We want one intermediate gear for every gearbox in a cleaning robot: eleven in each, 550,000 a year. It turns freely on a fixed 3 mm steel pin, between bosses at least 10.3 apart.

All teeth are module 0.7, 20 degrees. Normally a 12-tooth pinion (shift +0.35) drives it at 19.6 centres, and it drives a 44-tooth wheel (shift -0.35), also at 19.6. In one gearbox an 18-tooth pinion drives it at 21.7, and it drives a 34-tooth wheel at 16.1. Measured from the boss at its driven end, the driver covers at least 0.6 to 3.7, and the widest driven wheel lies from 3.7 to 10.0.

The worst load is a stalled wheel drive, with 0.8 N m on the 44-tooth wheel. The fastest gear runs at 3,400 rpm. It should run quietly, with a little grease.

The centres settle the teeth: 44 on the rim and 12 on the pinion, for both kinds of gearbox. The shifts mirror those of the mates, +0.35 on the pinion, which keeps its small teeth thick at the root, and -0.35 on the rim.

At a stall the pinion tooth carries 0.8 / 0.0154 = 52 N. Over 6.3 mm of face, with a form factor of 0.3, that is 52 / (6.3 × 0.7 × 0.3) = 39 MPa. Acetal stands that for a stall, runs quietly on steel, and is moulded complete. Cut metal gears would cost far more at this number.

The rim is 3.2 wide and the pinion 6.8, so it spans the widest wheel. Together they make 10.0, which leaves end play. A recess thins the web to 2.2, so that it shrinks evenly. The bore is 3.12, and each tooth is 0.08 thin for backlash.

CAD program (build123d, mm):

```python
"""Cluster gear."""

import math
from build123d import *

DRAFT = 1
MODULE, SHIFT, BACKLASH, PINION_TEETH, WHEEL_TEETH = 0.7, 0.35, 0.16, 12, 44
FACE = 3.2
PINION_FACE = 6.8
WEB = 2.2
PIN_D = 3


def polar(r, degrees, centre=(0, 0)):
    return centre[0] + r * math.cos(math.radians(degrees)), centre[1] + r * math.sin(math.radians(degrees))


def disc(d, *centres):
    with BuildSketch() as sketch:
        with Locations(*(centres or [(0, 0)])):
            Circle(d / 2)
    return sketch.sketch


def prism(sketch, start, end, draft=DRAFT, along="Z"):
    """The sketch, drawn at start, run to end; it narrows by the draft. Along X it is drawn in y, z; along Y in x, z."""
    plane, sign = {"X": (Plane.YZ, 1), "Y": (Plane.XZ, -1), "Z": (Plane.XY, 1)}[along]
    plane, way = plane.offset(start * sign), plane.z_dir * (end - start) * sign
    solids = [Solid.extrude(plane * face, way) for face in sketch.faces()]
    if draft:
        sides = lambda solid: [f for f in solid.faces() if abs(f.normal_at().dot(plane.z_dir)) < 0.5]
        solids = [s.draft(sides(s), Plane(plane.origin, z_dir=way), draft) for s in solids]
    return Part(solids)


def pad(*feature, **how):
    add(prism(*feature, **how))


def cut(*feature, **how):
    add(prism(*feature, **how), mode=Mode.SUBTRACT)


def teeth(count, shift):
    """An involute gear of 20 degrees, with a tooth on +x."""
    r, angle = MODULE * count / 2, math.radians(20)
    base, tip, root = r * math.cos(angle), r + MODULE * (0.9 + shift), r - MODULE * (1.2 - shift)
    involute = lambda a: math.tan(a) - a
    thick = (math.pi / 2 + 2 * shift * math.tan(angle) - BACKLASH / 2 / MODULE) / count + involute(angle)
    half = lambda at: math.degrees(thick - involute(math.acos(min(base / at, 1))))
    edges = []
    for k in range(count):
        middle = 360 * k / count
        for s in (-1, 1):
            edges.append(Edge.make_three_point_arc(*[polar(at, middle + s * half(at)) for at in (root, r + MODULE * shift / 2, tip)]))
        edges.append(Edge.make_line(polar(tip, middle - half(tip)), polar(tip, middle + half(tip))))
        edges.append(Edge.make_line(polar(root, middle + half(root)), polar(root, middle + 360 / count - half(root))))
    return Sketch([Face(Wire(edges))])


def gear_wheel(count, hub, face=FACE):
    pad(teeth(count, -SHIFT), 0, face, 0)
    cut(disc(MODULE * count - 6) - disc(hub), 0, face - WEB, 2)


with BuildPart() as part:
    gear_wheel(WHEEL_TEETH, 9.6)
    pad(teeth(PINION_TEETH, SHIFT), FACE, FACE + PINION_FACE, 0)
    cut(disc(PIN_D + 0.12), 0, FACE + PINION_FACE - 2.5, 0)
    cut(disc(PIN_D + 0.12), FACE + PINION_FACE - 2.5, FACE + PINION_FACE, -DRAFT)

result = part.part
```
